A safety plate hangs under a carriage floor and is pushed up when it meets a foot. Four of these pieces carry it, 800 a year. The floor is 6.35 mm thick, with a 12 mm hole at each place, and its underside is 29.6 mm above the plate's top when the plate hangs at rest. From the plate an M5 stud stands up 8.6 mm. The plate must rise exactly 20 mm and then stop firmly, and it must be free to tilt when only one edge is pushed. A coil spring of 17.2 mm inside diameter stands round the piece between plate and floor and has to stay centred. If the switch fails, the carriage's weight and the lift's peak force can press down with 2,100 N on one corner.

At 800 a year this is a job for a bar lathe, so it is turned from free-cutting steel 11SMnPb30 and zinc plated. Both ends have an M5 thread 11 mm deep: the lower one takes the stud, the upper one a screw whose washer rests on the floor plate. The piece is 35.9 mm long, so its top is level with the floor's upper face at rest.

The stem is 9.5 mm in a 12 mm hole, and the 1.25 mm all round lets the plate tilt. The foot is 15.9 mm across and does two jobs. It centres the spring with 0.7 mm to spare, and, being too wide for the hole, it stops the rise. Its height of 9.6 mm is the 29.6 mm gap less the 20 mm of travel. The ring that meets the floor has 85 mm², so 2,100 N gives 25 MPa.

CAD program (OpenSCAD, mm):

```openscad
// Guard hanger.

$fn = 96;

THICK = 6.35;
SHEET = 3.42;
CHAMFER = 0.5;  // lead-in of bores and shaft ends
BASE_Z = 55;
BASE_TOP = BASE_Z + THICK;
GUARD_Z = 22;
GUARD_TRAVEL = 20;
GUARD_TOP = GUARD_Z + SHEET;
HANGER_D = 9.5;
HANGER_FOOT = [15.875, BASE_Z - GUARD_TOP - GUARD_TRAVEL];
HANGER_THREAD = 11;
GUARD_STUD = [5, 12];
TAP_DRILL = 4.2;  // for the thread of GUARD_STUD
eps = 0.01;

length = BASE_TOP - GUARD_TOP;

// A blind thread, with the tap drill's run-on and point, for the end at z that looks this way.
module tapped_end(d, depth, z, way) {
    core = TAP_DRILL / 2;
    run = depth + d / 2;
    profile = [
        [0, -eps], [d / 2, -eps], [d / 2, depth],
        [core, depth], [core, run], [0, run + 0.6 * core]
    ];
    rotate_extrude()
        polygon([for (p = profile) [p[0], z - way * p[1]]]);
}

// its foot centres the spring, and meets the base at the end of the travel
module hanger() {
    bar_r = HANGER_D / 2;
    foot_r = HANGER_FOOT[0] / 2;
    difference() {
        rotate_extrude()
            polygon([
                [0, 0],
                [foot_r - CHAMFER, 0],
                [foot_r, CHAMFER],
                [foot_r, HANGER_FOOT[1]],
                [bar_r, HANGER_FOOT[1]],
                [bar_r, length - CHAMFER],
                [bar_r - CHAMFER, length],
                [0, length]
            ]);
        tapped_end(GUARD_STUD[0], HANGER_THREAD, 0, -1);
        tapped_end(GUARD_STUD[0], HANGER_THREAD, length, 1);
    }
}

hanger();
```
